Close the front of a cylindrical instrument housing that works at 45 m in fresh water (0.44 MPa), and bring one cable through. Students will open it with hand tools.

Datum: the housing's end face, with depths measured inward.
- The bore is 123 mm, with a 20 degree lead-in 2.5 mm long. The flange round it is 156 mm across.
- The flange has six M5 threads, 14 mm deep, on a 141 mm circle at 0, 60, 120 degrees and so on. It is plain at 90 and 270 degrees.
- An instrument tray, fixed from the other end, has its face at 22 mm. Three screw heads, 7 mm across, stand up to 5 mm proud of it, 44 mm from the axis.
- The cable's connector has a 3/4-16 UNF stud 13 mm long, and seals on a flat face on the axis.
- The cap at the housing's other end has an M10 vent plug.

Build one a year.

A spigot that seals on its side keeps its squeeze even if the screws are not quite tight. It is 122.85 mm in diameter, with two grooves for 3.53 mm cord, 2.8 mm deep from the bore: 21% squeeze.

The tray sets the inner end. The spigot stops at 21 mm, so the cap seats 1 mm before it meets the tray, and a 97 mm pocket clears the screw heads.

The end plate is 10 mm thick. As a supported disc it sees 1.24 × 0.44 × (61.5/10)² = 21 MPa. The central port about doubles that, still far below the yield of 6061-T6, near 275 MPa.

Two O-rings grip hard, so the flange has two M5 jack threads opposite the plain places, and a rebate 3 mm wide and 1.5 mm high underneath for a blade. The cap is turned from bar in 6061, drilled and tapped on the mill, and anodised black.

It has no vent of its own. A leak at depth can leave up to 0.44 MPa in the housing, which pushes on the cap with 0.44 × π/4 × 123² = 5200 N. So the vent plug at the other end is opened before any of these screws is loosened.

The part in FreeCAD (millimetres):

```python
"""Nav bow cap. Z = 0 is the housing's end face and Z runs outward, so depths in the housing are negative."""

import math
import FreeCAD as App
import Part
from FreeCAD import Vector

CLEAR = {3: 3.4, 4: 4.5, 5: 5.5}
BORE = 123
FLANGE = 156
SCREW_CIRCLE = 141
SCREWS = 6
CAP_T = 8
CAP_SPIGOT = 22
CAP_WALL = 13
CAP_FLOOR = 2
SPIGOT_PLAY = 0.15
REBATE_W = 3
REBATE_T = 1.5
GLAND_DEPTH = 2.8
GLAND_W = 4.8
GLAND_ZS = (-7, -15)
LARGE_PORT = 19.05
NAV_BOW_PORTS = {LARGE_PORT: [(0, 0)]}
TRAY_PLAY = 1


def sin(angle):
    return math.sin(math.radians(angle))


def cos(angle):
    return math.cos(math.radians(angle))


def circle_of(diameter, count, start=0):
    """Points of a bolt circle."""
    return [(diameter / 2 * cos(start + 360 * k / count), diameter / 2 * sin(start + 360 * k / count)) for k in range(count)]


def holes(spots, diameter, z0, z1):
    """A pattern of holes along Z."""
    return [Part.makeCylinder(diameter / 2, z1 - z0, Vector(x, y, z0)) for x, y in spots]


def turned(profile):
    """A body about Z from corners (radius, z)."""
    points = [Vector(r, 0, z) for r, z in profile]
    face = Part.Face(Part.makePolygon(points + points[:1]))
    return face.revolve(Vector(0, 0, 0), Vector(0, 0, 1), 360)


def cap_profile():
    """The cap opposite a tray has a shorter spigot, so that it seats before it meets the tray."""
    spigot, outer, pocket = (BORE - SPIGOT_PLAY) / 2, FLANGE / 2, BORE / 2 - CAP_WALL
    end = TRAY_PLAY - CAP_SPIGOT
    return [(0, CAP_T), (outer - 1.5, CAP_T), (outer, CAP_T - 1.5), (outer, REBATE_T), (outer - REBATE_W, REBATE_T), (outer - REBATE_W, 0),
            (spigot, 0), (spigot, end + 2), (spigot - 0.7, end), (pocket, end), (pocket, -CAP_FLOOR), (0, -CAP_FLOOR)]


gland_root = BORE - 2 * GLAND_DEPTH
cap_screws = circle_of(SCREW_CIRCLE, SCREWS, 180 / SCREWS + 90)
jack_screws = circle_of(SCREW_CIRCLE, 2, 90)

part = turned(cap_profile())
cuts = []
for z in GLAND_ZS:
    cuts.append(turned([(gland_root / 2, z - GLAND_W / 2), (BORE, z - GLAND_W / 2), (BORE, z + GLAND_W / 2), (gland_root / 2, z + GLAND_W / 2)]))
cuts += holes(cap_screws, CLEAR[5], 0, CAP_T)
cuts += holes(jack_screws, 5, 0, CAP_T)
for diameter, spots in NAV_BOW_PORTS.items():
    cuts += holes(spots, diameter, -CAP_FLOOR, CAP_T)
for tool in cuts:
    part = part.cut(tool)

result = part.removeSplitter()
Part.show(result)
```
